We need the housing that sinks a push button's head into a control panel. Measure everything from the panel's front face and the button's axis.

- Panel hole: 30.5 +0.5/0 mm, no notch.
- Head: 29 mm in diameter at most, 10 mm high above its shoulder, to lie level with your front. Its shank needs a 22.3 +0.4/0 mm hole.
- Seal to the panel's front: a 32 x 1.2 mm O-ring, with water pressing from outside.
- Behind you, a plate comes to 9.8 mm behind the panel's front; leave it at least 1.2 mm to spring.
- In front, stay within 3 mm of height and 42 mm of diameter.

The head's shoulder pulls rearward with up to 1,700 N, permanently, and the panel's front takes the reaction. The front is washed daily at high pressure, from -30 to 70 °C, and must look bright. Yearly need: 50,000.

Head and hole leave under 0.75 mm for a wall, so the barrel is plain: 30.3 mm outside, 29.2 mm inside, 0.55 mm thick. A lasting 1,700 N at 70 °C would make a zinc casting creep. I choose brass C360, turned from tube in one chucking so that no jaw grips the thin wall, then polished and nickel-chrome plated.

The flange is 2.6 mm high and the bore 10 mm deep. With a 1 mm floor the back ends at 8.4 mm, which leaves the plate 1.4 mm. A 0.2 mm corner radius lets a centred head sit within 0.03 mm of the floor. That corner is the weak spot: it may yield locally at full load and needs a test.

The O-ring sits in a turned face groove 0.9 mm deep and 1.7 mm wide, for about 25% squeeze. Its 32.9 mm inner wall stretches the ring 2.8% and backs it against the water. The groove clears the edge of the largest hole, and the flange's 37.2 mm diameter leaves a land outside it.

The part in OpenSCAD (millimetres):

```openscad
// Bezel cup.

$fn = 192;

SHANK_HOLE = 22.5;  // takes a 22 mm device: 22.3 +0.4/0, IEC 60947-5-1
FLANGE_D = 37.2;
RIM_H = 1.2;
FLANGE_H = 2.6;
FACE_D = 33.8;
BORE_D = 29.2;  // takes heads of up to 29
BORE_DEPTH = 10;  // the head's height above its shoulder
MOUTH_CHAMFER = 0.5;
HOLE_CHAMFER = 0.15;
FLOOR_R = 0.2;
BARREL_D = 30.3;  // enters the 30.5 +0.5/0 panel hole of IEC 60947-5-1 up to the seat, with no key notch
ROOT_R = 0.1;
FLOOR_T = 1;
BARREL_CHAMFER = 0.3;
GROOVE_D = 32.9;  // clear of the panel hole's edge; stretches the O-ring under 3%
GROOVE_W = 1.7;
GROOVE_DEPTH = 0.9;  // squeezes the O-ring 25%
FLOOR_Z = FLANGE_H - BORE_DEPTH;
BACK_Z = FLOOR_Z - FLOOR_T;
eps = 0.01;

// Points of an arc about c, from angle a0 to a1.
function arc(c, r, a0, a1, steps = 12) =
    [for (i = [0 : steps]) let (a = a0 + (a1 - a0) * i / steps) c + r * [cos(a), sin(a)]];

// Half section of the cup: x is the radius, y runs along the axis.
module cup_section() {
    hole = SHANK_HOLE / 2;
    bore = BORE_D / 2;
    barrel = BARREL_D / 2;
    difference() {
        polygon(concat(
            [[hole, BACK_Z],
             [barrel - BARREL_CHAMFER, BACK_Z],
             [barrel, BACK_Z + BARREL_CHAMFER]],
            arc([barrel + ROOT_R, -ROOT_R], ROOT_R, 180, 90),
            [[FLANGE_D / 2, 0],
             [FLANGE_D / 2, RIM_H],
             [FACE_D / 2, FLANGE_H],
             [bore + MOUTH_CHAMFER, FLANGE_H],
             [bore, FLANGE_H - MOUTH_CHAMFER]],
            arc([bore - FLOOR_R, FLOOR_Z + FLOOR_R], FLOOR_R, 0, -90),
            [[hole + HOLE_CHAMFER, FLOOR_Z],
             [hole, FLOOR_Z - HOLE_CHAMFER]]
        ));
        // face groove for the O-ring
        translate([GROOVE_D / 2, -eps])
            square([GROOVE_W, GROOVE_DEPTH + eps]);
    }
}

rotate_extrude()
    cup_section();
```
